Where the mains cord leaves the grip of a hand tool, it gets bent all day, mostly up and down. Please design the piece that keeps it from kinking at the edge.

The cord is rubber, 7.2 mm across. The grip's end wall is 2.5 mm thick, with a 12 mm hole that is split across its middle: the two housing halves close round your piece, so it needn't be pushed through. Outside, the end face is 21 mm high and about 19 mm wide. Inside, a cord clamp begins 10.5 mm from the wall's outer face; it takes all pull, so yours sees bending only. The cord is threaded through by hand before it is laid in. Outside, the piece may stand out by up to 40 mm. The yearly need is 10,000.

The guard has to yield gradually, so it is a soft sleeve in TPE that tapers from a 16 mm collar to about 10.4 mm at its tip, 33 mm out from the wall.

Three pairs of slots, 2.2 mm wide, cut away the top and bottom and leave two strips, each about 4 mm wide. The strips lie at the sides of the cord, so the guard bends easily up and down and is stiffer sideways, which suits the main direction of use. Two flats at the sides of the neck, 10.5 mm apart, are there to keep the strips in place: a round neck in a round hole can be laid in turned, or turn with the cord, and a quarter turn makes the guard stiff up and down. The housing's designer is asked for the same flats in the wall's hole, one in each half, 5.25 mm from the split. A neck laid in a quarter turn out is then 1.5 mm too wide for them. In a plain 12 mm hole the guard fits as well, but can still turn.

A groove 2.75 mm wide on a 12 mm neck sits in the wall. The collar outside and a 15 mm flange inside trap it once the housing closes, with no other fastener. The bore is 7.2 mm at the tip, where it fits the cord without play, and widens to 7.9 mm inside, which eases threading and frees the side core. The slots lie along the pull of the two mould halves.

The part in build123d (millimetres):

```python
"""Cord guard. X runs into the grip from the end wall's outer face, Y is up and Z sideways."""

from math import radians, tan
from build123d import *

WALL, DRAFT = 2.5, 1
CORD_D, GUARD_NECK, GUARD_COLLAR, GUARD_L = 7.2, 12, 16, 33
NECK_FLATS = 10.5  # across the neck's sides; the wall's hole needs the same
UP = (Align.CENTER, Align.CENTER, Align.MIN)


def pegs(places, d, z0, z1, angle=DRAFT):
    """Round bosses or holes, d across at z0 and wider by the draft toward z1."""
    with BuildPart() as part:
        with Locations(*places), Locations(Plane((0, 0, z0), z_dir=(0, 0, z1 - z0))):
            Cone(d / 2, d / 2 + abs(z1 - z0) * tan(radians(angle)), abs(z1 - z0), align=UP)
    return part.solids()


def pad(x, y, z0, z1, angle=DRAFT):
    """A block over the ranges x and y at z0, narrower by the draft toward z1."""
    base = Plane((sum(x) / 2, sum(y) / 2, z0), x_dir=(1, 0, 0), z_dir=(0, 0, z1 - z0))
    with BuildPart() as part:
        with Locations(base):
            Box(x[1] - x[0], y[1] - y[0], abs(z1 - z0), align=UP)
        if angle:
            draft(part.faces().filter_by(Axis.Z, reverse=True), base, angle)
    return part.solid()


def about(middle, size):
    return middle - size / 2, middle + size / 2


def guard_skin():
    """Its groove sits in the grip's end wall, which begins at x = 0."""
    neck, collar, groove = GUARD_NECK / 2, GUARD_COLLAR / 2, WALL + 0.25
    with BuildPart() as guard:
        with BuildSketch():
            Polygon((-GUARD_L, 0), (groove + 2, 0), (groove + 1.9, collar - 0.5), (groove + 0.05, collar - 0.5), (groove, neck), (0, neck),
                    (-0.05, collar), (-2.5, collar), (-5, 6), (0.1 - GUARD_L, 5.2), align=None)
        revolve(axis=Axis.X)
        add([pad((0, groove), (-neck, neck), s * NECK_FLATS / 2, s * collar, 0) for s in (-1, 1)], mode=Mode.SUBTRACT)  # flats keep the strips at the cord's sides
        for x in (-11.5, -19, -26.5):
            for y in ((2, 9), (-9, -2)):
                add([pad(about(x, 2.2), y, 0, z, -DRAFT) for z in (-7, 7)], mode=Mode.SUBTRACT)
    return guard.part


def guard_bore(length):
    return pegs([(0, 0)], CORD_D, -GUARD_L, length - GUARD_L, 0.55)[0].rotate(Axis.Y, 90)


with BuildPart() as guard:
    add(guard_skin())
    add(guard_bore(2 * GUARD_L), mode=Mode.SUBTRACT)

result = guard.part
```
